Each main wheel of a light drone runs beside a one-sided fork and needs something to turn on, 60 a year in all. The fork is a plate 5 mm thick with a 5 mm hole, countersunk at 90° to 6.4 mm on the side away from the wheel; the wheel is 20 mm wide with a plain 5 mm bore, and must come off with a hand tool. In a hard landing the wheel pushes up with 350 N at the middle of its width, and no part of the fixing may stand out on the fork's inner side.

The 350 N acts 10.25 mm from the fork's face, which makes 3.6 N m. On a 4.92 mm pin this is 307 MPa. 6061 would yield at about 275 MPa, so I turn the pin from 7075-T6, which holds to about 500 MPa.

The shank in the fork is 4.97 mm thick and is bonded in. A countersunk head, 6 mm across, ends flush with the plate and stops the pin from pulling through toward the wheel. The wheel's side is 0.08 mm under the bore for free running, and 20.5 mm long, so a 20 mm hub keeps 0.5 mm of end play.

An M3 thread in the end takes a screw and washer that keep the wheel on. Its hole is 8.5 mm deep and stops 12 mm from the fork, so the pin is solid where it bends most.

The part in CadQuery (millimetres):

```python
"""Axle. The wheel runs on this pin, which is bonded through the fork up to its countersunk head. A screw and washer in its end keep the wheel on."""

import cadquery as cq

AXLE_D = 5
AXLE_L = 20.5
AXLE_PLAY = 0.08
AXLE_FIT, AXLE_HEAD, AXLE_SINK, AXLE_THREAD, AXLE_HOLE = 0.03, 6, 6.4, 7, 8.5  # play in the fork, head and its countersink, depths of the M3 and its core hole
FORK_OUTLINE = [(-9, -6), (-4, -6), (-4, 31), (8, 31), (8, 42), (5, 54), (-5, 54), (-9, 42)]
FORK_FACE = FORK_OUTLINE[1][0]
FORK_T = FORK_FACE - FORK_OUTLINE[0][0]

journal, seat, head, cone_apex = (AXLE_D - AXLE_PLAY) / 2, (AXLE_D - AXLE_FIT) / 2, AXLE_HEAD / 2, AXLE_SINK / 2 - FORK_T

result = (
    cq.Workplane("XZ")
    .polyline([(0, -FORK_T), (head, -FORK_T), (head, cone_apex - head), (seat, cone_apex - seat), (seat, 0), (journal, 0), (journal, AXLE_L), (0, AXLE_L)])
    .close()
    .revolve(360, (0, 0), (0, 1))
    .faces(">Z").edges().chamfer(0.3)
    .faces(">Z").workplane()
    .cboreHole(2.5, 3, AXLE_THREAD, AXLE_HOLE)  # M3
)
```
